A heated plate, 114 × 80 × 14 mm and up to 190 °C, moves up and down inside a sealer, and this part keeps its heat from the mechanism above and the parts around it. With the plate's centre as x 0, y 0 and its top as z 0, it is clamped between four spacers at z 10 and an 8 mm aluminium pressure plate above by M4 screws at x ±50, y ±24; four M6 screw ends come down to z 8 at x ±28, y ±13, keys pass at x ±28 and 44, y 36, and a cut-out 32 mm wide rises at y 14 to 30. Posts stand at x ±64.5 and a baffle at y −48.5, a loose 1.5 mm frame lies round the hot face at z −14, heater and probe leads leave to the rear and need holding at x ±32, y 50, z 48, and 1,500 are wanted a year.

Stainless 304 suits a heat shield: it conducts poorly, radiates little and needs no paint that could burn. A 1 mm sheet is enough, because the sealing force only squeezes it between spacers and the plate above.

It is laser cut and bent into a hood of 124 × 88 mm, with skirts 21 mm deep at the front and both sides. That leaves an air gap of 3 to 4 mm round the hot plate and 2.5 mm or more to posts and baffle. The skirts end 4 mm above the hot face, so they stay clear of the loose frame. The rear is open for the leads.

A notch 36 mm wide lets the cut-out through. The 8 mm holes clear the M6 screw ends. Two tabs rise 46 mm at the rear, each with a pair of slots for a cable tie, so the leads flex above the tie and not at the heaters.

The model, in FreeCAD:

```python
"""Heat shield. Here z 0 is its underside, 10 mm above the hot plate's top.

PLATEN_Z, PLATEN_TOP, SHIELD_Z and TIE_Z are heights above the bench, with the hot plate raised.
"""

import math

import FreeCAD as App
import Part
from FreeCAD import Vector

PLATEN = (114, 80, 14)
PLATEN_Z = 166
HEATER_X = 28
SENSOR_X = 44
SET_SCREWS = [(x, 36) for x in (HEATER_X, -HEATER_X, SENSOR_X)]
SPACERS, SPACER_H = [(x, y) for x in (50, -50) for y in (24, -24)], 10
SHIELD_T, SHIELD, SKIRT = 1, (124, 88), 21
NOTCH = (36, 29)
SPRINGS = [(x, y) for x in (28, -28) for y in (13, -13)]
PLATEN_TOP = PLATEN_Z + PLATEN[2]
SHIELD_Z = PLATEN_TOP + SPACER_H
TIE_X, TIE_Y, TIE_Z = 32, 50, 228
BACK = Vector(0, 1, 0)
FRONT = Vector(0, -1, 0)
UP = Vector(0, 0, 1)
DOWN = Vector(0, 0, -1)


def holes(points, axis, d, depth):
    """Holes into a face that looks along axis."""
    return [Part.makeCylinder(d / 2, depth, Vector(*p), axis * -1) for p in points]


def block(xs, ys, zs):
    return Part.makeBox(xs[1] - xs[0], ys[1] - ys[0], zs[1] - zs[0], Vector(xs[0], ys[0], zs[0]))


def flange(corner, out, up, width, height, t, r=None):
    """A square bend and its leg; corner is the middle of the outside corner line."""
    r = r or t
    along = out.cross(up)
    start = Vector(*corner) - along * (width / 2)

    def at(x, y):
        return start + out * x + up * y

    def bend(radius):
        k = radius * math.sqrt(0.5)
        x, y = -r - t, r + t
        return Part.Arc(at(x, y - radius), at(x + k, y - k), at(x + radius, y)).toShape()

    profile = Part.Wire([
        bend(r + t),
        Part.makeLine(at(0, r + t), at(0, height)),
        Part.makeLine(at(0, height), at(-t, height)),
        Part.makeLine(at(-t, height), at(-t, r + t)),
        bend(r),
        Part.makeLine(at(-r - t, t), at(-r - t, 0)),
    ])
    return Part.Face(profile).extrude(along * width)


t, (width, depth) = SHIELD_T, SHIELD
shield = block((2 * t - width / 2, width / 2 - 2 * t), (2 * t - depth / 2, TIE_Y - 2 * t), (0, t))
shield = shield.cut(block((-NOTCH[0] / 2, NOTCH[0] / 2), (PLATEN[1] / 2 - NOTCH[1], TIE_Y), (0, t)))

flanges = [flange((0, -depth / 2, t), FRONT, DOWN, width - 6 * t, SKIRT, t)]
cuts = []
for s in (1, -1):
    flanges.append(flange((s * width / 2, 0, t), Vector(s, 0, 0), DOWN, depth - 6 * t, SKIRT, t))
    flanges.append(flange((s * TIE_X, TIE_Y, 0), BACK, UP, 20, TIE_Z + 8 - SHIELD_Z, t))  # carries the moving wires
    for x in (4, -4):
        corner = Vector(s * TIE_X + x - 2.5 / 2, TIE_Y - 3 * t / 2, TIE_Z - SHIELD_Z - 5 / 2)
        cuts.append(Part.makeBox(2.5, 3 * t, 5, corner))
cuts += holes([(x, y, t) for x, y in SPACERS], UP, 4.5, t)
cuts += holes([(x, y, t) for x, y in SPRINGS], UP, 8, t)
cuts += holes([(x, y, t) for x, y in SET_SCREWS], UP, 4.5, t)

result = shield.multiFuse(flanges).removeSplitter().cut(cuts)
Part.show(result)
```
